Needed: 100 a year of an upright that joins the two decks of a wafer robot's frame at the rear and carries its electronics.

Datum: x and y from the robot's axis of turn (y rearward), z from the top of the bottom deck, mm.
- Decks: faces at z 0 and z 268, each with M4 clearance holes at x ±35, y 72.5.
- Cover spacers, 30 long with M4 studs: x ±33, z 14.5 and 216.5. Their far ends must lie at y 106.5.
- Circuit board, 90 × 160, on 6 mm spacers with M3 studs: x ±41, z 43, 119 and 195. Three motor drivers each pass up to 2.3 W forward through soft pads.
- Cable bar on the front side: M3 threads at x −39.5, z 133 and 143.
- Static from the paddle runs to earth from the circuit board through the post into the bottom deck.
- A drum of 66 radius slides up and down on the axis of turn and must not be touched.
- Load along the post: 40 N, its share of the belt's 134 N pull on the bottom deck.
- Cleanroom, 18 to 28 °C.

A plain flat bar does this job: 90 mm wide like the board, 268 mm long and 8 mm thick, milled from 6061-T6 aluminium and anodised. Anodising insulates, so the lower end and the seats of the board's spacers are masked and stay bare, and static passes on to the deck.

The 30 mm spacers put the rear face at y 76.5. With 8 mm of thickness the front face lies at 68.5, which leaves 2.5 mm to the moving drum. The same 8 mm leaves 2 mm of wall on each side of the M4 threads in the post's ends.

Strength does not decide anything here, since 40 N on 90 × 8 mm is 0.06 MPa.

Aluminium also takes the heat of the motor drivers. The face behind them is left flat, so the pads bear fully on it.

The threads for spacers and board run right through. The cable bar's two M3 screws enter from the rear, and their heads are countersunk into the face behind the board.

The model, in OpenSCAD:

```openscad
// Rear post. x = 0 is the robot's axis of turn and z = 0 the top of the bottom deck;
// y = 0 is the middle of the post's thickness, 72.5 behind that axis.

$fn = 96;
eps = 0.01;

PITCH = 0.7;          // M4
CLEARANCE = 3.4;      // M3
HEAD = 6.72;          // across an M3 countersunk head
COVER_H = 285;
COVER_Z = 150;
COVER_SCREW_X = 33;
COVER_SCREW_Z = [175.5, 377.5];
DECK_Z = 153;
DECK_T = 8;
TOP_T = 6;
POST_W = 90;
POST_T = 8;
POST_SPAN = 70;
DECK_TOP = DECK_Z + DECK_T;
TOP_Z = COVER_Z + COVER_H - TOP_T;
POST_H = TOP_Z - DECK_TOP;
LOOP_FIXED_Z = 299;
LOOP_BAR_END = -35;
LOOP_BAR_EDGE = 4.5;
LOOP_SPAN = 10;
BOARD_EDGE = 4;
ROBOT_BOARD = [90, 160, 3];  // width, length, rows of holes
ROBOT_BOARD_Z = 280;
SCREW_LENGTH = 16;    // post and top screws

// Places a tool on the back face, pointing into the post; z is a height over the robot's zero, which lies 161 below the top of the bottom deck.
module from_back(x, z) {
    translate([x, POST_T / 2, z - DECK_TOP])
        rotate([90, 0, 0])
            children();
}

module bore(d, depth) {
    translate([0, 0, -eps])
        cylinder(d = d, h = depth + 2 * eps);
}

// A blind hole that ends in the drill's point.
module drill(d, depth) {
    rotate_extrude()
        polygon([[0, -eps], [d / 2, -eps], [d / 2, depth], [0, depth + 0.3 * d]]);
}

// A blind tapped hole for a screw that goes in by reach.
module thread(m, reach) {
    depth = ceil(2 * (reach + 1.5 * PITCH)) / 2;
    translate([0, 0, -eps])
        cylinder(d = m, h = depth + eps);
    drill(m - PITCH, depth + 2 * PITCH);
}

// A clearance hole with its 90 degree countersink.
module countersunk(hole, across, grip) {
    bore(hole, grip);
    translate([0, 0, -eps])
        cylinder(d1 = across + 2 * eps, d2 = hole, h = (across - hole) / 2 + eps);
}

difference() {
    translate([-POST_W / 2, -POST_T / 2, 0])
        cube([POST_W, POST_T, POST_H]);

    // cover spacers
    for (side = [-1, 1], z = COVER_SCREW_Z)
        from_back(side * COVER_SCREW_X, z)
            bore(4, POST_T);  // M4

    // robot board
    for (side = [-1, 1], k = [0 : ROBOT_BOARD[2] - 1])
        from_back(side * (ROBOT_BOARD[0] / 2 - BOARD_EDGE),
                  ROBOT_BOARD_Z + (ROBOT_BOARD[1] - 2 * BOARD_EDGE) * (k / (ROBOT_BOARD[2] - 1) - 0.5))
            bore(3, POST_T);  // M3

    for (side = [-1, 1]) {
        // post screws, up through the deck
        translate([side * POST_SPAN / 2, 0, 0])
            thread(4, SCREW_LENGTH - DECK_T);

        // top screws, down through the top
        translate([side * POST_SPAN / 2, 0, POST_H])
            mirror([0, 0, 1])
                thread(4, SCREW_LENGTH - TOP_T);

        // loop bar screws
        from_back(LOOP_BAR_END - LOOP_BAR_EDGE, LOOP_FIXED_Z + side * LOOP_SPAN / 2)
            countersunk(CLEARANCE, HEAD, POST_T);
    }
}
```
